- Job: the driven wheel of a 30:1 worm gear in a small conveyor drive.
- Datum: the shaft axis, in the plane of the worm's axis.
- Worm: hardened steel, single start, right hand, module 0.6, pitch diameter 7 mm, tip diameter 8.2 mm; its axis crosses at 90°, 12.5 mm away.
- Shaft: 8.006 mm, with a 2 x 2 x 8 key that stands 0.8 mm proud, centred 3.85 mm in front of the datum.
- In front, at 9.5 mm: the bearing's inner ring, 10.6 mm across. The seal round it must not be touched.
- Behind, at 1.8 mm: a shaft collar.
- Chamber: 20.5 mm bore; the wheel enters from behind.
- Torque 0.11 Nm at 174 rpm, and 1.4 Nm in a jam; the mesh slides at 1.9 m/s.
- Greased once for life. Quantity: 200 a year.

Sliding at 1.9 m/s against hardened steel calls for phosphor bronze. Thirty teeth of module 0.6 give an 18 mm pitch diameter, which with the worm's 7 mm makes the 12.5 mm centre distance.

The rim is 19.5 mm across and 3.6 mm wide, with a throat of 2.9 mm radius about the worm's axis. A plain spur rim would touch the worm at a point; the throat lets it bear along a line. The teeth are cut by a hob of the worm's own size, fed in radially. Tooth load is 0.11 / 0.009 = 12 N running and 156 N in a jam, and the jam case needs a test.

A 13 mm hub reaches forward to the bearing and gives the key its length. It ends in a nose 9.6 mm across and 0.5 mm long, which bears on the inner ring and keeps clear of the seal. The keyway is broached right through the 8.02 mm bore.

CAD program (CadQuery, mm):

```python
"""Worm wheel. Throated, so that the worm bears along a line: 190 MPa at the rated torque. Origin in the middle of the teeth."""

import math
import cadquery as cq

EDGE = 0.3  # broken edges and lead-ins
OUTPUT_BEARING = (8, 19, 6)  # 698
BOX_W = 28
BEARING_PROUD = 1.5
MODULE, WHEEL_TEETH, WORM_PD, PRESSURE_ANGLE, BACKLASH = 0.6, 30, 7, 20, 0.025
LEAD = math.pi * MODULE
WHEEL_PD = MODULE * WHEEL_TEETH
WORM_X, WORM_Y = (WHEEL_PD + WORM_PD) / 2, -BOX_W / 2
WHEEL_D, WHEEL_FACE, WHEEL_BORE = 19.5, 3.6, 8.02
THROAT_R, HOB_R = WORM_PD / 2 - MODULE, WORM_PD / 2 + 1.25 * MODULE  # the wheel's tips and roots, from the worm's axis
HUB_D, HUB_NOSE_D, HUB_NOSE_L = 13, 9.6, 0.5  # the nose bears on the front bearing's inner ring
KEY_W = 2
KEY_IN_HUB = 1
FRONT_BEARING_Y = -BOX_W - BEARING_PROUD
WHEEL_Y = (FRONT_BEARING_Y + OUTPUT_BEARING[2], WORM_Y + WHEEL_FACE / 2)


def polar(r, angle):
    return (r * math.cos(math.radians(angle)), r * math.sin(math.radians(angle)))


def turned(outside, inside):
    """A round piece about Z from its (diameter, z) outlines, both listed in the same direction."""
    points = [(d / 2, z) for d, z in [*outside, *reversed(inside)]]
    return cq.Workplane("XZ").polyline(points).close().revolve(360, (0, 0, 0), (0, 1, 0))


def barrel(d, z0, z1, edge=EDGE):
    """Outline of a diameter with both edges broken; a negative edge opens a bore's mouths."""
    return [(d - 2 * edge, z0), (d, z0 + abs(edge)), (d, z1 - abs(edge)), (d - 2 * edge, z1)]


def plain(d, z0, z1):
    return [(d, z0), (d, z1)]


WHEEL_Z = (WHEEL_Y[0] - WORM_Y, WHEEL_FACE / 2)
HUB_OUTSIDE = [*plain(HUB_NOSE_D, WHEEL_Z[0], WHEEL_Z[0] + HUB_NOSE_L), *plain(HUB_D, WHEEL_Z[0] + HUB_NOSE_L, -WHEEL_FACE / 2)]


def tooth_gap(z):
    """What a hob of the worm's size rolls out of the wheel, z beside its middle; the gap lies toward +X."""
    pitch_r, slope = WHEEL_PD / 2, math.tan(math.radians(PRESSURE_ANGLE))

    def thread(out, side):
        """A flank of the hob in this plane, out from the hob's axis."""
        r = math.hypot(out, z)
        return MODULE / 2 * math.asin(z / r) + side * ((LEAD / 2 + BACKLASH) / 2 - (r - WORM_PD / 2) * slope)

    def flank(out, side):
        """The point of the wheel that it touches, when its normal runs through the pitch point."""
        lean = (thread(out + 0.001, side) - thread(out - 0.001, side)) / 0.002
        x = WORM_X - out
        y = (x - pitch_r) / lean
        return polar(math.hypot(x, y), math.degrees(math.atan2(y, x) - (y - thread(out, side)) / pitch_r))

    root, rim = math.sqrt(HOB_R**2 - z**2), WORM_X - WHEEL_D / 2
    flanks = [[flank(root + (rim - root) * k / 4, side) for k in range(5)] for side in (-1, 1)]
    floor = [polar(WORM_X - root, math.degrees(thread(root, side) / pitch_r)) for side in (-1, 1)]
    return (
        cq.Workplane("XY", origin=(0, 0, z))
        .spline(flanks[0])
        .lineTo(*flanks[1][-1])
        .spline(flanks[1][-2::-1], includeCurrent=True)
        .lineTo(*floor[1])
        .lineTo(*floor[0])
        .close()
        .val()
    )


gap = cq.Solid.makeLoft([tooth_gap(k * (WHEEL_FACE / 4 + 0.05)) for k in range(-2, 3)])
gaps = (
    cq.Workplane("XY")
    .polarArray(0, 180 / WHEEL_TEETH, 360, WHEEL_TEETH)
    .eachpoint(lambda loc: gap.moved(loc))
)
keyway = cq.Workplane("XY").box(
    OUTPUT_BEARING[0] / 2 + KEY_IN_HUB, KEY_W, 2 * (WHEEL_Z[1] - WHEEL_Z[0]), centered=(False, True, True)
)
wheel = (
    turned([*HUB_OUTSIDE, *plain(WHEEL_D, -WHEEL_FACE / 2, WHEEL_FACE / 2)], barrel(WHEEL_BORE, *WHEEL_Z, -EDGE))
    .cut(cq.Workplane(obj=cq.Solid.makeTorus(WORM_X, THROAT_R)))
    .cut(gaps)
    .cut(keyway)
)

result = wheel
```
